- Fills the ring between a motor's coil tube and the aluminium pod round it, and carries the end-stop buffer.
- Pod, measured inward from its end face: counterbore 23.1 mm, 2.5 mm deep; then a bore of 18.05 mm through a 3 mm wall, with a 0.3 mm chamfer at its mouth in the counterbore.
- The buffer, a tube of 23/16 mm, must stand 1.5 mm deep in the counterbore. It pushes with up to 3 kN when the carriage runs into its stop.
- The coil tube, 13.8 mm outside, ends 2 mm inside the pod's end face. It is thin and must not carry load; the pod slides on over it.
- A magnet shaft runs inside the tube, so metal must stay out of this ring.
- About 65 °C. Quantity: 300 a year.

The ring sees a moving magnetic field and a hard push, so it is a stiff non-conductor: PBT-GF30, turned, bored and parted from rod in one chucking.

It is 4 mm long. A flange of 23 × 1 mm fills the bottom of the counterbore and leaves 1.5 mm for the buffer. The 18 mm body runs through the pod's 3 mm wall and ends flush inside. The flange takes the buffer's whole ring and passes the force to the pod's shoulder: 3 kN over about 140 mm² is 21 MPa, so the adhesive doesn't carry the blow.

The bore is 14.1 mm. With 0.15 mm all round, the coil tube narrows the gap to the shaft but carries nothing. The bore's inner end has a 0.3 mm chamfer, which guides the tube in when the pod slides on.

The model, in OpenSCAD:

```openscad
// Liner bush. Origin: the flange's face, on which the long buffer stands.

$fn = 96;

LEAD_IN = 0.3;
LINER_FREE_D = 14.1;
BUSH_D = 18;
BUSH_FLANGE = 1;
POD_L = 23;
ROOM_DEEP = 17.5;
BUFFER_D = 23;
BUFFER_SEAT = 1.5;
BUSH_L = POD_L - ROOM_DEEP - BUFFER_SEAT;

module bush() {
    bore = LINER_FREE_D / 2;
    body = BUSH_D / 2;
    rim = BUFFER_D / 2;

    rotate_extrude()
        polygon([
            [bore, 0],
            [bore, LEAD_IN - BUSH_L],
            [bore + LEAD_IN, -BUSH_L],
            [body - LEAD_IN, -BUSH_L],
            [body, LEAD_IN - BUSH_L],
            [body, -BUSH_FLANGE],
            [rim, -BUSH_FLANGE],
            [rim, 0]
        ]);
}

bush();
```
